A motor in the robot's body pushes a drawer out by 300 mm, through a pinion and a toothed bar under the drawer's steel tray. Please design the bar.

The pinion has 17 teeth of module 1.5, 20 degrees, and is 8 mm wide. Its axis lies 19.65 mm below the tray's underside, which includes 0.4 mm of play from tight mesh. Measure along the drawer from that axis, with the drawer shut: the tray has two threaded studs, M3 inside and 4.2 mm outside, 15.5 mm ahead and 311.5 mm behind. They stand 6 mm down from the sheet.

The drive pushes with 52 N at most. The mesh must stay good from 5 to 35 °C, near food and the odd spill. Two drawers per robot make 4,000 bars a year.

Temperature picks the material. Between studs 327 mm apart, an acetal bar would grow by about 1 mm over 30 degrees and bow into the pinion. Steel grows as the steel tray does. I use free-cutting 11SMnPb30 bar, 10 x 8 mm, sawn to 339 mm, with the teeth cut and the whole zinc plated.

With 8 mm of height, the pitch line lies 6.5 mm under the tray, and 12.75 mm of pinion radius plus 0.4 mm of play makes up the 19.65. The tooth spaces leave 4.6 mm of solid back.

The stroke takes 300 / 4.71 = 64 pitches. I cut 68 spaces, so the pinion has teeth on both sides at each end. At 52 N a tooth sees only some 10 MPa.

The pinion presses the bar up against the tray, so two countersunk M3 screws at the ends are enough. Their 4.5 mm holes slip over the studs, which place the bar.

The model, in CadQuery:

```python
"""Rack, in the robot's coordinates with the drawer shut: the tray's underside lies at z = 375, the pinion's axis at y = -154.5, and the drawer opens towards -y."""

import math
import cadquery as cq

CARRIER_Z = 375
MODULE = 1.5
RACK_X, RACK_W, RACK_H, RACK_ENDS, RACK_GAPS = -128, 10, 8, (-176, 163), (-2, 65)  # near the drawer's side, where the tray hardly sags
PINION_Y = -154.5
RACK_SCREWS = [(0, RACK_ENDS[0] + 6), (0, RACK_ENDS[1] - 6)]  # from the rack's middle line


def tan(degrees):
    return math.tan(math.radians(degrees))


PITCH, RACK_LINE, COUNTERSINK, RACK_HOLE = math.pi * MODULE, CARRIER_Z - RACK_H + MODULE, 6.8, 4.5


def flank(y, side, up):
    """A point (y, z) on the flank of the gap at y, up modules above the pitch line."""
    return (y + side * (PITCH / 4 - up * MODULE * tan(20)), RACK_LINE + up * MODULE)


gaps = [PINION_Y + k * PITCH for k in range(RACK_GAPS[0], RACK_GAPS[1] + 1)]

# the toothed side, from end to end, then back along the tray
profile = [(RACK_ENDS[0], CARRIER_Z - RACK_H)]
for y in gaps:
    profile += [flank(y, -1, -1), flank(y, -1, 1.25), flank(y, 1, 1.25), flank(y, 1, -1)]
profile += [(RACK_ENDS[1], CARRIER_Z - RACK_H), (RACK_ENDS[1], CARRIER_Z), (RACK_ENDS[0], CARRIER_Z)]

underside = cq.Plane(origin=(RACK_X, 0, CARRIER_Z - RACK_H), xDir=(-1, 0, 0), normal=(0, 0, -1))

result = (
    cq.Workplane("YZ", origin=(RACK_X, 0, 0))
    .polyline(profile)
    .close()
    .extrude(RACK_W / 2, both=True)
    .copyWorkplane(cq.Workplane(underside))
    .pushPoints(RACK_SCREWS)
    .cskHole(RACK_HOLE, COUNTERSINK, 90)  # over the tray's studs
)
```
